This board frames one slanted side of the opening in a coffin lid's head section. Each coffin has a left and a right one, so 300 a year.

Distances are from the shoulder line and from the centre line. The lid is 22 mm thick. Cross rails end the board at 82 and 534 mm; both their edges are square to the centre line. The board's inner edge runs from 223 mm out at the first rail to 124 mm out at the second. A side rim lies along its outer edge, from 314 to 210 mm out.

An 8 mm wooden panel enters the inner edge by 11 mm and can swell by about 2 mm toward this board. The outer edge also lies over the coffin's wall, which helps when somebody leans on the lid.

The inner edge leans 12.35° and the outer one follows the 13° wall, so the board tapers slightly, from 91 to 86 mm measured square to the centre line. I saw it from 22 mm pine with the grain along its 463 mm length.

The ends are cut at an angle to sit flat on the rails. The dowel holes follow the coffin's centre line, not the board's own length. That way, every joint in the lid's frame closes in one straight push. There are two at each end, 28 and 58 mm from the inner edge along the cut, 10 mm wide and 21 mm deep.

The panel groove runs right through, which is the simplest cut. At 14 mm deep it leaves 3 mm behind the panel for the 2 mm of swelling. Nothing is handed: turned over, the board fits the other side.

CAD program (FreeCAD, mm):

```python
"""Short lid board. The slanted frame board. Its grooved edge runs from the shoulder rail toward -y.

The origin is the inner corner at that rail, 82 from the shoulder line and 223 from the centre line, at mid-thickness.
y follows the inner edge, not the centre line.
"""

from math import atan2, cos, degrees, radians, sin, tan

import FreeCAD as App
import Part
from FreeCAD import Vector

# Head half
LENGTH = 610
ANGLE = 13
RAIL = 82
WIDE = 223
NARROW = 124
WIDTH = 660  # of the coffin at the shoulder, over the walls
PANEL_PLAY = 0.4
GROOVE = 14
DOWEL_D = 10
BORE = 21
LID_DOWELS = (28, 58)  # from the inner edge of a slanted lid board
LID_T = 22
LID_PANEL_T = 8
LID_END_W = 76
OVERHANG = 3
Y = Vector(0, 1, 0)
Z = Vector(0, 0, 1)


def slope(angle):
    return tan(radians(angle))


def slant(size, angle):
    return size / cos(radians(angle))


def heading(angle):
    return Vector(cos(radians(angle)), sin(radians(angle)), 0)


def outer(run):
    """From the centre line to the outside of the wall, at a distance from the shoulder."""
    return WIDTH / 2 - run * slope(ANGLE)


def bores(origin, along, into, d=DOWEL_D, depth=BORE):
    return [Part.makeCylinder(d / 2, depth, origin + along * x, into) for x in LID_DOWELS]


lid_span = LENGTH - RAIL - LID_END_W
lid_lean = degrees(atan2(WIDE - NARROW, lid_span))

length, across = slant(lid_span, lid_lean), heading(lid_lean)
wide = outer(RAIL) + OVERHANG - WIDE
narrow = outer(LENGTH - LID_END_W) + OVERHANG - NARROW

groove_t = LID_PANEL_T + PANEL_PLAY
groove = Part.makeBox(
    2 * GROOVE,
    length + GROOVE,
    groove_t,
    Vector(-GROOVE, -length - GROOVE / 2, -groove_t / 2),
)

bottom = Z * (-LID_T / 2)
corners = [
    Vector(0, 0, 0),
    Y * -length,
    across * narrow + Y * -length,
    across * wide,
]
points = [corner + bottom for corner in corners]
outline = Part.makePolygon(points + points[:1])
board = Part.Face(outline).extrude(Z * LID_T)

result = board.cut(
    [groove]
    + bores(Vector(0, 0, 0), across, across.cross(Z))
    + bores(Y * -length, across, Z.cross(across))
)
Part.show(result)
```
